When our spraying drone is folded, each arm needs something on the body's side beam to hold it. The arm is a round tube of 45 mm, and this point is 167 mm from its hinge. The user pushes the tube in from outside and pulls it out by hand; it should take about 80 N, so that the arm stays put while the drone is carried upright.

From the tube's axis, the mounting face is 45.5 mm inboard and parallel to it. It has two M4 threads 18 mm apart, one above the other, and their middle is 49 mm above the axis on front arms and 49 mm below it on rear arms. I want one part for all four places, so 80,000 a year. It lives in sun, dust and pesticide mist, and mustn't scratch the tube.

The part has to spring thousands of times and be kind to the tube, so I mould it in a hard TPU, 70 Shore D. It is a C with a 45 mm bore and 7 mm walls at the middle of its width, which is 25 mm.

The mouth faces outward and is 37 mm high at mid-width, so each lip gives way by 4 mm there as the tube passes. That sets the holding force; the 80 N is to be tested. Beyond the mouth the lips flare, which guides the tube in.

A 7 mm foot runs along the mounting face to the two 4.5 mm screw holes, which lie clear of the C, where a driver reaches them from outside. Both halves of the width are alike, so the clip can be turned over: foot up for a front arm, foot down for a rear one. A slide in the mould forms the screw holes and the mounting face, which is therefore flat. Without draft, the other walls would drag on the steel over their 25 mm, above all round the core of the closed window behind the C. So they have 1° from the middle of the width to both sides, which takes 0.2 mm off each face at the clip's ends: there the C's wall is 6.6 mm thick and the mouth 37.4 mm high. That makes the C about 9% softer than a straight one, so the 80 N must be tested on clips with the draft.

The part in FreeCAD (millimetres):

```python
"""Arm clip. A springy C on the side beam that holds the folded arm with 80 N; its mouth faces outward, along x. The TPU is 70 Shore D."""

from math import radians, sin, tan
import FreeCAD as App
import Part
from FreeCAD import Vector

X, Z = Vector(1, 0, 0), Vector(0, 0, 1)
BOTH = (-1, 1)
HINGE_Y = 235
PIN_OFFSET = 17  # hinge pin to the tube's axis
TUBE_D = 45
BEAM_W = 30
BEAM_Y = 191
RIVET_HEAD = 0.5
CLIP_W = 25
CLIP_T = 7
CLIP_MOUTH = 37
CLIP_DROP = 49
CLIP_PITCH = 18
CLIP_DRAFT = 1  # from mid-width to both sides
CLIP_FOOT = BEAM_Y + BEAM_W / 2 + RIVET_HEAD - HINGE_Y - PIN_OFFSET  # from the folded tube's axis


def outline(corners, z, inset=0):
    """A wire at height z through corners (x, y), or (x, y, radius) where they are rounded, with its sides moved inward by the inset."""
    if sum(a[0] * b[1] - a[1] * b[0] for a, b in zip(corners, corners[1:] + corners[:1])) < 0:
        corners = corners[::-1]
    points, stops, edges = [Vector(c[0], c[1], z) for c in corners], [], []
    for k, (corner, p) in enumerate(zip(corners, points)):
        back, on = (points[k - 1] - p).normalize(), (points[(k + 1) % len(points)] - p).normalize()
        r, half = corner[2] if len(corner) > 2 else 0, back.getAngle(on) / 2
        inward = (back + on).normalize()
        shift = inset if on.cross(back).z > 0 else -inset  # an inner corner's radius grows
        p = p + inward * (shift / sin(half))
        if r:
            r -= shift
        stops.append((p + back * (r / tan(half)), p + inward * (r / sin(half) - r), p + on * (r / tan(half)), r))
    for a, b in zip(stops, stops[1:] + stops[:1]):
        if a[3]:
            edges.append(Part.Arc(a[0], a[1], a[2]).toShape())
        edges.append(Part.LineSegment(a[2], b[0]).toShape())
    return Part.Wire(edges)


def mirrored(*half):
    """Corners on one side of the x axis, then their mirror images."""
    return [*half, *[(c[0], -c[1], *c[2:]) for c in half[::-1]]]


def prism(corners, start, end, draft):
    """The outline from start to end along z; it narrows by the draft on its way."""
    inset = abs(end - start) * tan(radians(draft))
    return Part.makeLoft([outline(corners, start), outline(corners, end, inset)], True, True)


def clip_holes():
    return [Part.makeCylinder(4.5 / 2, CLIP_T + 3, Vector(CLIP_FOOT - 1, -CLIP_DROP + s * CLIP_PITCH / 2, 0), X) for s in BOTH]


r, foot, face, lip = TUBE_D / 2, CLIP_FOOT, CLIP_FOOT + CLIP_T, CLIP_MOUTH / 2
half = CLIP_W / 2
ease = half * tan(radians(CLIP_DRAFT))  # what the draft takes off each face at the clip's ends

# one half of the width, from the middle up
clip = Part.makeCone(r + CLIP_T, r + CLIP_T - ease, half)
clip = clip.fuse(prism([(foot - 1, -CLIP_DROP - 16), (face, -CLIP_DROP - 16), (face, -31, 2), (-17, -20), (-20, -15), (face, -25, 1), (face, -3, 2), (-r, -3), (-r, 2), (foot - 1, 2, 5)], 0, half, CLIP_DRAFT)).removeSplitter()
clip = clip.cut(Part.makeBox(10, 100, half + 2, Vector(foot - 10, -80, -1)))  # the slide forms the mounting face, which stays flat
clip = clip.cut(Part.makeCone(r, r + ease, half))
clip = clip.cut(prism(mirrored((0, lip + ease), (15.5, lip + ease, 2), (28, 30 + ease), (40, 30 + ease)), half, 0, CLIP_DRAFT))
clip = clip.fuse(clip.mirror(Vector(0, 0, 0), Z)).removeSplitter()
clip = clip.cut(clip_holes())

result = clip
Part.show(result)
```
